- Carries the swinging flap of a brush wear sensor on a track's web.
- Datum: switch axis in the web's face; x across the track, y along it, depth away from the web.
- Two M5 bolts at x ±14; an 8 mm switch barrel passes through the datum.
- Shaft: 3.2 mm, along x, at y −40, depth 3.4. On it swings a flap 69.2 mm wide, with under 1 mm of side play.
- Five feeler heads on the shaft, 4.5 mm wide, at x 0, ±14 and ±28, rise to depth 0.5.
- Stop the flap's 8 mm wide finger both ways: underside at depth 8.7 at y 12; upper side at depth 1.5 at y 9.
- Spring end, 0.8 mm wire, pushes toward the web with 4 N at x 4.4 to 7, y −30, depth 1.5.
- Collector load on the flap: 10 N.
- Stay within depth 13, clear of live holders.
- Indoors, carbon dust; 300 a year.

Everything hangs off one flat face, so one sheet can do it: stainless 304, 1.52 mm, laser-cut and bent four times, with no tooling at 300 a year. It needs no coating that dust could wear off.

Two cheeks 70 mm apart give the flap 0.8 mm of side play and stiffen the back. Their ears run forward past the bends to reach the shaft, so a relief 2.2 mm wide separates ear and bend. The 3.3 mm shaft holes are drilled in line after bending.

A 14 mm tongue reaches over the shaft to hold the spring. The centre feeler's head stands 1 mm into the sheet's thickness there, so the tongue has a 6 mm slot. Its tip is bent 7 degrees and has a small hole.

At the rear, a stirrup with a 10 mm window takes the finger. The window's bottom bar is the rest stop and its front edge in the back is the upper one. The 9.5 mm centre hole clears the barrel.

The model, in FreeCAD:

```python
"""Bracket: origin at the brief's datum, z toward the web, so depth is -z.

FLAP_TOP, FLAP_MID, TARGET_FROM and CRANK count from the shaft's axis.
"""

import FreeCAD as App
import Part
from FreeCAD import Vector
from math import cos, radians, sin, tan

FEELERS, PITCH = 5, 14
BOLT_D, BOLT_SPAN = 5.3, 2 * PITCH  # ISO 273 holes for the track's two M5 bolts
SHEET, BEND_R = 1.52, 2
INNER_W = FEELERS * PITCH
BACK_HALF, BACK_FRONT, BACK_REAR = INNER_W / 2 - BEND_R, -27, 2
CHEEK_H, EAR_FRONT = 8.5, -44
CORNER_R, SMALL_R = 3, 1
RELIEF_W, RELIEF_H = 2.2, 4.8
TAB_W, TAB_REAR, TAB_R = 44, 9, 2
NOSE_HOLE = 9.5
TONGUE_W, KNEE, TIP_L, TIP_ANGLE = 14, -42, 13.5, 7
TIP_HOLE, TIP_HOLE_AT = 1.6, 11
SLOT_W, SLOT_L, SLOT_Y, SLOT_R = 6, 16, -37, 2
STIRRUP_W, STIRRUP_Y, STIRRUP_BAR = 14, 12, 2  # its window's ends stop the flap's finger both ways
SHAFT_Y, SHAFT_DROP = -40, 3.4  # low enough to clear a tongue of stock sheet
EAR_HOLE = 3.3
FLAP_T = 0.91
FLAP_TOP = -4.2
FLAP_MID = FLAP_TOP - FLAP_T / 2
SWING = 8  # degrees to the upper stop, where the target, bent down as much, lies flat before the switch
TARGET_FROM = 33
TARGET_L = 11.3
FINGER_ANGLE = 10
CRANK = Vector(TARGET_FROM, FLAP_MID, 0) + App.Rotation(Vector(0, 0, 1), -SWING).multVec(
    Vector(TARGET_L, 0, 0))  # from target to finger, in y and z
FINGER_RISE = (STIRRUP_Y - SHAFT_Y - CRANK.x) * tan(radians(FINGER_ANGLE))
REST = CRANK.y + FINGER_RISE - FLAP_T / 2 / cos(radians(FINGER_ANGLE)) - SHAFT_DROP  # top of the stirrup's bar


def outline(*corners):
    """A polygon of (x, y) and rounded (x, y, radius) corners."""
    points = [Vector(c[0], c[1], 0) for c in corners]
    edges, ends = [], []
    for i, corner in enumerate(points):
        if len(corners[i]) == 2:
            ends.append((corner, corner))
            continue
        radius = corners[i][2]
        to_last = (points[i - 1] - corner).normalize()
        to_next = (points[(i + 1) % len(points)] - corner).normalize()
        half = to_last.getAngle(to_next) / 2
        start = corner + to_last * (radius / tan(half))
        end = corner + to_next * (radius / tan(half))
        middle = corner + (to_last + to_next).normalize() * (radius / sin(half) - radius)
        edges.append(Part.Arc(start, middle, end).toShape())
        ends.append((start, end))
    for i in range(len(ends)):
        edges.append(Part.makeLine(ends[i - 1][1], ends[i][0]))
    return Part.Face(Part.Wire(Part.sortEdges(edges)[0]))


def both_sides(*corners):
    """An outline, symmetric about y, from the corners of its right half."""
    return outline(*corners, *[(-c[0], *c[1:]) for c in reversed(corners)])


def bent_section(thickness, radius, *middle_line):
    """The section of a bent sheet, whose middle line turns clockwise."""
    points = [Vector(p[0], p[1], 0) for p in middle_line]
    runs = [(b - a).normalize() for a, b in zip(points, points[1:])]
    outer, inner = [], []
    for i, point in enumerate(points):
        before, after = runs[max(i - 1, 0)], runs[min(i, len(runs) - 1)]
        aside = Vector(-before.y - after.y, before.x + after.x, 0) * (thickness / 2 / (1 + before.dot(after)))
        bent = 0 < i < len(runs)
        a, b = point + aside, point - aside
        outer.append((a.x, a.y, radius + thickness) if bent else (a.x, a.y))
        inner.append((b.x, b.y, radius) if bent else (b.x, b.y))
    return outline(*outer, *reversed(inner))


def back_face(tongue_end):
    """The bracket's flat back, with the rear tab and the tongue's root."""
    return both_sides((TONGUE_W / 2, tongue_end), (TONGUE_W / 2, BACK_FRONT, CORNER_R), (BACK_HALF, BACK_FRONT),
                      (BACK_HALF, BACK_REAR), (TAB_W / 2, BACK_REAR, SMALL_R), (TAB_W / 2, TAB_REAR, TAB_R))


def back_holes():
    """The tongue's slot and the holes for switch and bolts."""
    slot = both_sides((SLOT_W / 2, SLOT_Y - SLOT_L / 2, SLOT_R), (SLOT_W / 2, SLOT_Y + SLOT_L / 2, SLOT_R))
    circles = [Part.makeCircle(NOSE_HOLE / 2)]
    for x in (-BOLT_SPAN / 2, BOLT_SPAN / 2):
        circles.append(Part.makeCircle(BOLT_D / 2, Vector(x, 0, 0)))
    return [slot] + [Part.Face(Part.Wire(c)) for c in circles]


def cheek_face():
    """A cheek below its bend, with relief and ear, in y and z."""
    top, ear_rear = -BEND_R - SHEET, BACK_FRONT - RELIEF_W
    return outline((BACK_REAR, top), (BACK_FRONT, top), (BACK_FRONT, -RELIEF_H, SMALL_R),
                   (ear_rear, -RELIEF_H, SMALL_R), (ear_rear, 0, CORNER_R), (EAR_FRONT, 0, CORNER_R),
                   (EAR_FRONT, -CHEEK_H, CORNER_R), (BACK_REAR, -CHEEK_H, CORNER_R))


def extrude_across(face, width, x=0):
    """A face drawn in y and z, extruded along x to a width centred on x."""
    place = App.Placement(Vector(x - width / 2, 0, 0), App.Rotation(Vector(1, 1, 1), 120))
    return face.transformed(place.toMatrix()).extrude(Vector(width, 0, 0))


mid, cheek, stirrup = -SHEET / 2, (INNER_W + SHEET) / 2, STIRRUP_Y + SHEET / 2
tip = App.Placement(Vector(0, KNEE, mid), App.Rotation(Vector(1, 0, 0), TIP_ANGLE))
tip_end = tip.multVec(Vector(0, -TIP_L, 0))

back = back_face(SHAFT_Y).extrude(Vector(0, 0, -SHEET))

# the two side bends
section = bent_section(SHEET, BEND_R, (-cheek, -RELIEF_H), (-cheek, mid), (cheek, mid), (cheek, -RELIEF_H))
upright = App.Placement(Vector(0, BACK_REAR, 0), App.Rotation(Vector(1, 0, 0), 90))
bends = section.transformed(upright.toMatrix()).extrude(Vector(0, BACK_FRONT - BACK_REAR, 0))

cheeks = [extrude_across(cheek_face(), SHEET, x) for x in (-cheek, cheek)]

# tongue's tip
tongue = extrude_across(
    bent_section(SHEET, BEND_R, (tip_end.y, tip_end.z), (KNEE, mid), (SHAFT_Y, mid)), TONGUE_W)
tongue = tongue.makeFillet(CORNER_R, [e for e in tongue.Edges
                                      if e.Length < 2 * SHEET and e.CenterOfMass.y < tip_end.y + 0.01])

# stirrup
hanger = extrude_across(
    bent_section(SHEET, BEND_R, (TAB_REAR, mid), (stirrup, mid), (stirrup, REST - STIRRUP_BAR)), STIRRUP_W)

bracket = back.multiFuse([bends, *cheeks, tongue, hanger]).removeSplitter()

# stirrup's window
window_half = STIRRUP_W / 2 - STIRRUP_BAR
window = both_sides((window_half, TAB_REAR), (window_half, TAB_REAR + STIRRUP_Y))
for face in back_holes() + [window]:
    bracket = bracket.cut(face.extrude(Vector(0, 0, REST)))

bracket = bracket.cut(Part.makeCylinder(TIP_HOLE / 2, 4 * SHEET, tip.multVec(Vector(0, -TIP_HOLE_AT, -2 * SHEET)),
                                        tip.Rotation.multVec(Vector(0, 0, 1))))
bracket = bracket.cut(Part.makeCylinder(EAR_HOLE / 2, 2 * INNER_W, Vector(-INNER_W, SHAFT_Y, -SHAFT_DROP),
                                        Vector(1, 0, 0)))

result = bracket.removeSplitter()
Part.show(result)
```
